- The lid of a jewelry box turns on this piece, which runs along the back.
- Datum: the hinge line, level along the top rear edge of the case, measured from its middle.
- Below the line: a flat rear face, 36 mm high. The side doors' hinges cover it from 84.5 mm outward on both sides.
- Above the line: the lid's flat rear face, 20 mm high and flush with the case when shut. It starts 1.5 mm above the line.
- Motion: 0 to 100°, some 3,650 openings. A ribbon stops the lid.
- Load: 22.5 N straight up with the lid shut, when the box is carried.
- Draw it with the lid 22° open.
- 30,000 a year, and in plain sight.

Between the two door hinges there is 2 x 84.5 = 169 mm of free width. The hinge takes 165 of it and leaves 2 mm at each side, so no hinge lies on another.

It is a single band of imitation leather, 0.5 mm thick, cut on a steel-rule die and glued on the outside. It laps about 16 mm onto the case and 16 mm onto the lid, which fits within the lid's 20 mm face.

Carrying pulls it in its own plane, which suits both leather and glue. The tension is 22.5 / (165 x 0.5) = 0.3 MPa. On the lid about 14.5 mm of lap is bonded, so the glue sees 22.5 / (165 x 14.5) = 0.01 MPa in shear.

Thin stock also keeps the fold soft. Whether it lasts 3,650 openings has to be tested.

The part in FreeCAD (millimetres):

```python
"""Lid hinge.

The origin is the middle of the lower edge, on the glued face. Y points up the case and Z to the rear;
the hinge line lies at Y = 16, Z = 0.
"""

from math import cos, radians, sin, tan
import FreeCAD as App
import Part
from FreeCAD import Vector

SKIN = 0.5
LID_OPEN = 22
HINGE_LAP = 16
LID_HINGE_W = 165
LID_SETBACK = 2 * SKIN * tan(radians(LID_OPEN / 2))
width = LID_HINGE_W
t = SKIN
straight = HINGE_LAP - LID_SETBACK
angle = radians(LID_OPEN)
radius = SKIN  # inside of the fold


def on_fold(r, a):
    """Point on the fold at radius r, after turning by a."""
    return Vector(-width / 2, straight + r * sin(a), t + radius - r * cos(a))


lower_outer = Vector(-width / 2, 0, 0)
lower_inner = Vector(-width / 2, 0, t)
bend_outer = Vector(-width / 2, straight, 0)
bend_inner = Vector(-width / 2, straight, t)
lid_outer = on_fold(radius + t, angle)
lid_inner = on_fold(radius, angle)
tip_outer = lid_outer + Vector(0, HINGE_LAP * cos(angle), HINGE_LAP * sin(angle))
tip_inner = tip_outer + Vector(0, -t * sin(angle), t * cos(angle))

profile = Part.Wire([
    Part.LineSegment(lower_outer, bend_outer).toShape(),
    Part.Arc(bend_outer, on_fold(radius + t, angle / 2), lid_outer).toShape(),
    Part.LineSegment(lid_outer, tip_outer).toShape(),
    Part.LineSegment(tip_outer, tip_inner).toShape(),
    Part.LineSegment(tip_inner, lid_inner).toShape(),
    Part.Arc(lid_inner, on_fold(radius, angle / 2), bend_inner).toShape(),
    Part.LineSegment(bend_inner, lower_inner).toShape(),
    Part.LineSegment(lower_inner, lower_outer).toShape(),
])

result = Part.Face(profile).extrude(Vector(width, 0, 0))
Part.show(result)
```
